A servo motor's terminal box is screwed metal to metal onto the housing. Between them this seal keeps out paper dust and splashes, at about 100 °C for years.

It lies in a groove in the housing, 3 mm wide and 1.55 mm deep, which the box's flat foot covers. The groove's middle line is symmetrical about x = 0. Its right half runs through these corners (x, y, radius), in mm from the middle of the box's front face:

- 21.1, 4.5, R3.5
- 21.1, 15.4, R1.7
- 27.0, 15.4, R3.5
- 27.0, 27.3, R3.5
- 21.1, 27.3, R1.7
- 21.1, 32.7, R3.5

The metal faces must close fully, since they also carry the earth connection. Usual sheet tolerance is ±0.2 mm. 5,000 a year.

The faces must meet, so the groove sets the squeeze and the rubber must never fill it. A flat ring cut from sheet follows this outline without a mould; a steel-rule die is enough. FKM keeps its spring at 100 °C.

The sheet is 2 mm thick. In a groove of 1.55 mm that is a squeeze of 0.45 mm, or 22%. With the sheet's tolerance it stays between 14 and 30%.

The band is 1.9 mm wide, on the groove's middle line, with 0.55 mm free on each side for the rubber to spread. Its section is 3.8 mm² in a groove of 4.65 mm², so it fills 82%. At 2.2 mm thick it fills 90%, and the box still closes on metal.

The part in CadQuery (millimetres):

```python
"""Box gasket."""

import cadquery as cq

GASKET_T, GASKET_W = 2, 1.9
GASKET_GROOVE_W = 3
GASKET_LINE = GASKET_GROOVE_W / 2  # its middle runs that far outside the hollow of the box, so that the foot covers all of the groove
BOX_W = 58
BOX_L = 34.2
BOX_SCREW_X, BOX_SCREW_YS, GROOVE_W = 25.4, (11.1, 31.6), 6.4
BOX_WALL = 2.6
BOX_FRONT_T = 6
BOX_REAR_T = 3
BOX_SIDE_T = 3.5


def figure(corners, thickness):
    """A plate with a closed outline through corners (x, y, radius)."""
    body = cq.Workplane("XY").polyline([corner[:2] for corner in corners]).close().extrude(thickness)
    for x, y, radius in corners:
        body = body.edges(cq.selectors.NearestToPointSelector((x, y, thickness / 2))).fillet(radius)
    return body


def both_sides(right):
    """A whole outline from its right half, which runs from the bottom to the top."""
    return right + [(-x, *rest) for x, *rest in reversed(right) if x]


def box_room_corners(grow=0):
    """The hollow of the terminal box at its foot, or a line that far outside it: it reaches out between the screws."""
    clear = GROOVE_W / 2 + BOX_WALL - grow
    narrow, wide = BOX_SCREW_X - clear, BOX_W / 2 - BOX_SIDE_T + grow
    front, back = BOX_SCREW_YS[0] + clear, BOX_SCREW_YS[1] - clear
    bulge, waist = 2 + grow, 3.2 - grow
    return both_sides([(narrow, BOX_FRONT_T - grow, bulge), (narrow, front, waist), (wide, front, bulge), (wide, back, bulge),
                       (narrow, back, waist), (narrow, BOX_L - BOX_REAR_T + grow, bulge)])


def gasket_band(width, thickness):
    """A band round the hollow of the box: the gasket, or its groove in the housing."""
    outer = figure(box_room_corners(GASKET_LINE + width / 2), thickness)
    inner = figure(box_room_corners(GASKET_LINE - width / 2), thickness)
    return outer.cut(inner)


result = gasket_band(GASKET_W, GASKET_T)
```
